Behind the clear face of a controller's keypad, something must hide the works and let only the readings through.

Positions are from the keypad's centre, in mm.
- Outline of the neighbouring layers: 94 x 82, R4.
- Four-digit displays centred at (-23.5, 20.3) and (22.5, 20.3); the digits cover 27.7 x 9.2, the displays' bodies 30 x 14. The openings in the roof round them are 34 x 16.
- Lamp bars centred at (-37, -4.3) and (9, -4.3): ten cells each at 2.54 pitch along y, lit faces 5 x 1.8. The fifth cell from the top is unused and must stay hidden.
- Each lamp must point to a legend on its right.
- Key switches lie beneath and flex this layer by 0.25; it should add almost nothing to a finger force of 5 N.
- 3,000 needed each year; no large tool.

A separate opaque film does the masking. It is self-adhesive polyester only 0.025 mm thick, so it bends with the keys and adds little force. It runs unbroken beneath them.

The windows are 29 x 13.3 mm, about 2 mm clear of the digits above and below but only 0.65 mm at each end. Windows 31.5 mm wide would give the digits about 2 mm all round, but they would be 1.5 mm wider than the displays' bodies, and a 0.75 mm strip of the works would show at each end. At 29 mm the film covers the bodies' ends by 0.5 mm. Eighteen arrows, nine for each bar, show the lamps. Each is 4.8 mm long with a 1 mm shaft and a 1.8 mm head, so it stays within its cell's lit face and points right. The fifth cell has no opening.

At 2.54 mm pitch only 0.74 mm of film is left between two arrowheads. That is too fine for a steel-rule die, so the sheet is cut by laser. It stays on its liner, which keeps the thin strips in place until the film is stuck down.

The part in CadQuery (millimetres):

```python
"""Overlay backing."""

import cadquery as cq

CHANNELS = (-23, 23)
OVERLAY = (94, 82, 4)
BACKING = 0.025  # opaque film behind the face, which leaves the windows and lamp arrows clear
WINDOW = (29, 13.3, 1.5)  # smaller than the displays' bodies, so that it hides their edges
ARROW, ARROW_HEAD = (4.8, 1), 1.8
LAMP_PITCH, LAMP_X, LAMP_Y, LAMP_CELLS = 2.54, -14, -4.3, 10
CELL_YS = [((LAMP_CELLS - 1) / 2 - k) * LAMP_PITCH for k in range(LAMP_CELLS)]
LIT_CELLS = (0, 1, 2, 3, 5, 6, 7, 8, 9)  # four parameter lamps, a dark cell, five status lamps
WINDOWS = [(x - 0.5, 20.3) for x in CHANNELS]
LAMP_ROWS = [(x + LAMP_X, LAMP_Y) for x in CHANNELS]

tip, shaft, barb = ARROW[0] / 2, ARROW[1] / 2, ARROW_HEAD / 2
root = tip - ARROW_HEAD

windows = (
    cq.Workplane("XY")
    .pushPoints(WINDOWS)
    .rect(WINDOW[0], WINDOW[1])
    .extrude(BACKING)
    .edges("|Z")
    .fillet(WINDOW[2])
)

arrow = (
    cq.Workplane("XY")
    .polyline([(-tip, -shaft), (root, -shaft), (root, -barb), (tip, 0), (root, barb), (root, shaft), (-tip, shaft)])
    .close()
    .extrude(BACKING)
    .val()
)
arrows = (
    cq.Workplane("XY")
    .pushPoints([(x, y + CELL_YS[k]) for x, y in LAMP_ROWS for k in LIT_CELLS])
    .eachpoint(lambda loc: arrow.moved(loc))
)

backing = (
    cq.Workplane("XY")
    .rect(OVERLAY[0], OVERLAY[1])
    .extrude(BACKING)
    .edges("|Z")
    .fillet(OVERLAY[2])
    .cut(windows)
    .cut(arrows)
)

result = backing
```
